Background: in a 12 kV panel this conductor joins the middle pole's fixed contact to its busbar. Coordinates are y back from the panel's front and z up from the floor; the part is centred on x 0.

1. Contact: flat copper face at y 877, M16 thread at z 1,365. An epoxy hood round it, 124 mm wide inside and 45 mm deep, has an upright slot 80 mm wide, open above and below.
2. Busbar: front face at y 1,117, 80 mm high, centred on z 1,740, with an M16 bolt there. In three of the four breaker panels, the left-hand panel's busbar, 10 mm thick, ends on the branch's front face under the same bolt.
3. Other phases' busbars cross its way: one at y 887 to 897 above z 1,700, one behind y 1,117 below z 1,520. Keep 120 mm of air to both, and to the earthed steel floor under the contact, whose top is at z 1,228.5.
4. Current 1,250 A; 25 kA for 4 s. At the 63 kA peak, neighbouring poles 210 mm away push it sideways with 3.3 kN/m.
5. Indoors, warm. Quantity: 800 a year.

The two crossing busbars leave a window 180 mm high. A bar run level through it would have only (180 − 10) / 2 = 85 mm of air on each side. So the branch climbs straight out of the hood and slants from z 1,518 to z 1,672 on its way back. That passes 138 mm from the upper busbar and 124 mm from the lower one.

With the hood's slot open below, the lower end misses its distance to earth: at z 1,340 it is 111.5 mm above the steel floor, 8.5 mm short. Trimming the bar isn't enough, as the bolt's 39 mm washer reaches down to z 1,345.5, 117 mm above the floor. So the casting's designer is asked to close the slot below the contact, over the hood's full depth of 45 mm, with the same 10 mm wall as its sides. The way through air, to the rim, across it and down to the floor, is then 50.7 + 10 + 64.5 = 125 mm. The branch suits the closed hood: it leaves upward, and its lower corners clear the wall by over 20 mm. Only this row's casting may be closed: the same casting also serves rows whose bars leave it downward. In a hood that is still open below, the distance to earth isn't met, and the branch mustn't go live.

Copper bar of 60 × 10 mm carries 2.1 A/mm², and a fault heats it by about 45 K. It stands with its 60 mm width along x, the way the fault pushes. Over 0.5 m, 3.3 kN/m stresses it to only about 17 MPa.

Flat bar needs no tooling beyond piercing and two bends, at 20 mm radius on the centre line. Holes of 17 mm take the M16 bolts. The laps are tinned, the upper one on both faces, and epoxy coats the bar between them.

The part in OpenSCAD (millimetres):

```openscad
// Branch B.

$fn = 96;

STROKE = 200;
ENGAGE = 20;
UPPER_ROW = 1365;
TULIP_Y = 530;
TULIP_LENGTH = 80;
CONTACT_LENGTH = 72;
BOX_FLOOR_Y = TULIP_Y + TULIP_LENGTH + STROKE - ENGAGE + CONTACT_LENGTH;
BOX_END = 15;
BAR_Y = BOX_FLOOR_Y + BOX_END;
BAR_T = 10;
BRANCH_W = 60;
BAR_EDGE = 2;   // radius of the edges
BAR_BEND = 20;  // radius of the bends on the centre line
MAIN = [1117, 1740];  // front face and middle of the main bar
eps = 0.1;

// From the fixed contact to the front face of the main bar, with one M16 to a lap.
near = BAR_Y + BAR_T / 2;
far = MAIN[0] - BAR_T / 2;
low = UPPER_ROW - 25;  // needs the hood closed below it, for the distance to earth
path = [[near, low], [near, 1518], [far, 1672], [far, MAIN[1] + 40]];  // [y, z]
drilled = [[17, near, UPPER_ROW], [17, far, MAIN[1]]];  // [d, y, z]

function heading(p, q) = atan2(q[1] - p[1], q[0] - p[0]);
function along(a) = [cos(a), sin(a)];
function left(a) = [-sin(a), cos(a)];

// Points [position, heading] round the bend at corner i of a path.
function bend(path, i, r) =
    let (a = heading(path[i - 1], path[i]),
         turn = heading(path[i], path[i + 1]) - a,
         side = sign(turn),
         centre = path[i] - r * tan(abs(turn) / 2) * along(a) + side * r * left(a),
         steps = ceil(abs(turn) * $fn / 360))
    [for (k = [0 : steps])
        let (b = a + turn * k / steps)
        [centre - side * r * left(b), b]];

function centre_line(path, r) =
    let (last = len(path) - 1)
    [[path[0], heading(path[0], path[1])],
     for (i = [1 : last - 1]) each bend(path, i, r),
     [path[last], heading(path[last - 1], path[last])]];

function rounded_rectangle(w, t, r) =
    let (steps = $fn / 4)
    [for (q = [0 : 3], k = [0 : steps])
        let (a = 90 * (q + k / steps),
             sx = (q == 0 || q == 3) ? 1 : -1,
             sy = q < 2 ? 1 : -1)
        [sx * (w / 2 - r), sy * (t / 2 - r)] + r * along(a)];

// Flat bar with rounded edges, bent along a path in the YZ plane.
module bent_bar(path) {
    section = rounded_rectangle(BRANCH_W, BAR_T, BAR_EDGE);
    stations = centre_line(path, BAR_BEND);
    n = len(section);
    m = len(stations);
    points = [for (s = stations, p = section)
        let (c = s[0] + p[1] * left(s[1]))
        [p[0], c[0], c[1]]];
    sides = [for (k = [0 : m - 2], i = [0 : n - 1])
        let (j = (i + 1) % n, a = k * n, b = a + n)
        each [[a + i, a + j, b + j], [a + i, b + j, b + i]]];
    polyhedron(
        points = points,
        faces = concat(
            [[for (i = [n - 1 : -1 : 0]) i]],
            sides,
            [[for (i = [0 : n - 1]) (m - 1) * n + i]]),
        convexity = 4);
}

difference() {
    bent_bar(path);
    for (hole = drilled)
        translate([0, hole[1], hole[2]])
            rotate([90, 0, 0])
                cylinder(h = BAR_T + 2 * eps, d = hole[0], center = true);
}
```
